- Needed: 200 a year, to close the top of a small quadcopter's electronics and hold its circuit board down.
- Datum: the board's top face and centre, x forward.
- Below: the board, 55 mm square, with its sides at y = ±24 near x = 0. Around it: a tray opening 59.3 mm square with 13.8 mm arms on the diagonals.
- 2 mm thread-forming screws rise 4.8 mm above the board, 45 mm along each diagonal.
- Motor grommets, 19.5 mm across, at 62.5 mm; leads are wound beside them.
- Radio module 18 mm wide, 3.1 mm high, from x = 7.7 forward past the edge; nothing over its antenna.
- USB plug, 12.35 x 6.5 mm, at the rear, centred 1.6 mm up.
- Barometer near (15, -16), which needs air; buttons at (-8.4, ±19.4); indicators at (-18.7, -16.2) and (-10.6, -7.5).
- A 20 mm strap crosses the top at x = 0, drawn to about 12 N.
- Propellers sweep 16 mm above the board.

A light lid with many openings, in small numbers: ABS, filament printed top down. The roof lies on the print bed, and every wall, boss and strut rises from it without supports.

The cover is 58.5 mm square and 6 mm high, which leaves 5.2 mm of headroom over the board. The roof is only 0.8 mm and the walls 1 mm. The three large windows, for module, USB plug and barometer, weaken that roof, so each has a collar 1.6 mm deep.

The strap would bend the roof inward. Two 2.4 mm struts at y = ±12.5 and two ribs starting at y = ±22 pass its pull to the board.

Four 4.6 mm bosses have 1.7 mm pilot holes, 5.4 mm deep, so the screw tips stop 0.6 mm short of the bottom. The USB window is 13.2 mm wide, about 0.4 mm a side for print error and play. The arms end 11.75 mm from each motor axis, clear of grommet and leads.

The buttons are not free while the strap is on. It reaches x = -10 and covers 4.9 mm of the 6.6 mm opening that each button at x = -8.4 needs, the button's centre included, so neither can be pressed directly until the strap is off. The cover can't cure that alone: the board's designer is asked to move both buttons 5.1 mm rearward, to x = -13.5, and until that is done the miss stands.

Each button window is therefore 11.7 mm long, from x = -16.8 to -5.1. It serves the present board with the strap off, and a board with moved buttons with the strap on. It keeps 0.8 mm of roof to the nearest indicator's hole.

CAD program (build123d, mm):

```python
"""Cover."""

import math
from build123d import *

ARM = 62.5  # centre to motor axis
ARM_ANGLES = (45, -45, -135, 135)
BODY_HALF = 29.25  # the cover's outline; tray and board are offsets of it
ARM_HALF = 6.5
ARM_BLEND = 9
ARM_END_R = 11.75  # cover and tray end on this circle round each motor
ON_FLOOR = (Align.CENTER, Align.CENTER, Align.MIN)
LEAD_IN = 0.4
BOARD_Z, BOARD_T = 15.6, 1.6
BOARD_TOP = BOARD_Z + BOARD_T
SCREW_AT = 45
WINDOW_R = 0.8
COVER_Z, COVER_TOP = BOARD_TOP, 23.2
COVER_ROOF, COVER_WALL, COLLAR_DEPTH = 0.8, 1, 1.6  # collars stiffen the roof round its three large windows
COVER_RIB_Y, STRUT_D, STRUT_Y = 22, 2.4, 12.5  # two ribs and two struts pass the strap's pull from the roof to the board
BOSS_D = 4.6
PILOT_D = 1.7
PILOT_DEPTH = 5.4
MODULE_WINDOW_W, MODULE_WINDOW_FROM = 19.6, 7
USB_WINDOW_W, USB_WINDOW_FROM = 13.2, -17.5  # a USB Type-C plug's body is 12.35 x 6.5 at most; the rest is for the print and the screws' play
SENSOR_WINDOW = (15.3, -16.3, 12, 10)  # x, y, length, width
BUTTON_X, BUTTON_Y, BUTTON_WINDOW = -10.95, 19.4, (11.7, 7)  # the window's centre and size: it serves a button at x = -8.4 or, beside the strap, at -13.5
LAMPS = [(-18.7, -16.2, 2.2, 3), (-10.6, -7.5, 2.2, 3)]  # x, y and the size of each indicator's hole


def on_arm(angle, along, z=0.0):
    """A place on the arm at that angle: x points outward, y to its left."""
    return Rot(0, 0, angle) * Pos(along, 0, z)


def arms(along, z=0.0):
    return Locations(*[on_arm(angle, along, z) for angle in ARM_ANGLES])


def outline(grow):
    """The body and its four arms in plan, grown from the cover's outline."""
    with BuildSketch() as plan:
        Rectangle(2 * (BODY_HALF + grow), 2 * (BODY_HALF + grow))
        for angle in ARM_ANGLES[:2]:
            Rectangle(2 * (ARM + grow), 2 * (ARM_HALF + grow), rotation=angle)
        fillet([v for v in plan.vertices() if math.hypot(v.X, v.Y) < ARM - ARM_END_R], ARM_BLEND - grow)
    return plan.sketch


def windows(rows):
    """Rounded openings from rows of x, y, length and width."""
    with BuildSketch() as plan:
        for x, y, length, width in rows:
            with Locations((x, y)):
                RectangleRounded(length, width, WINDOW_R)
    return plan.sketch


height = COVER_TOP - COVER_Z
large = [(MODULE_WINDOW_FROM + BODY_HALF / 2, 0, BODY_HALF, MODULE_WINDOW_W), (USB_WINDOW_FROM - BODY_HALF / 2, 0, BODY_HALF, USB_WINDOW_W), SENSOR_WINDOW]
with BuildPart() as cover:
    extrude(outline(0), height)
    extrude(outline(-COVER_WALL), height - COVER_ROOF, mode=Mode.SUBTRACT)
    # Collars round the large windows
    with BuildSketch(Plane.XY.offset(height)):
        add(windows([(x, y, length + 2 * COVER_WALL, width + 2 * COVER_WALL) for x, y, length, width in large]))
        add(outline(-COVER_WALL / 2), mode=Mode.INTERSECT)
    extrude(amount=-COLLAR_DEPTH)
    # End walls, ribs, struts and bosses, which hold the board down
    with BuildSketch():
        with arms(ARM):
            Circle(ARM_END_R + COVER_WALL)
        with PolarLocations(0, 2), Locations((0, COVER_RIB_Y)):
            Rectangle(COVER_WALL, BODY_HALF, align=(Align.CENTER, Align.MIN))
        add(outline(-COVER_WALL / 2), mode=Mode.INTERSECT)
        with GridLocations(0, 2 * STRUT_Y, 1, 2):
            Circle(STRUT_D / 2)
        with arms(SCREW_AT):
            Circle(BOSS_D / 2)
    extrude(amount=height)
    with arms(SCREW_AT):
        Cylinder(PILOT_D / 2, PILOT_DEPTH, align=ON_FLOOR, mode=Mode.SUBTRACT)
        Cone(PILOT_D / 2 + LEAD_IN / 2, PILOT_D / 2, LEAD_IN, align=ON_FLOOR, mode=Mode.SUBTRACT)
    # Arm ends, and windows for the module, USB socket, barometer, buttons and indicators
    with BuildSketch():
        with arms(ARM):
            Circle(ARM_END_R)
        add(windows([*large, *LAMPS, *[(BUTTON_X, side * BUTTON_Y, *BUTTON_WINDOW) for side in (1, -1)]]))
    extrude(amount=height, mode=Mode.SUBTRACT)

result = cover.part
```
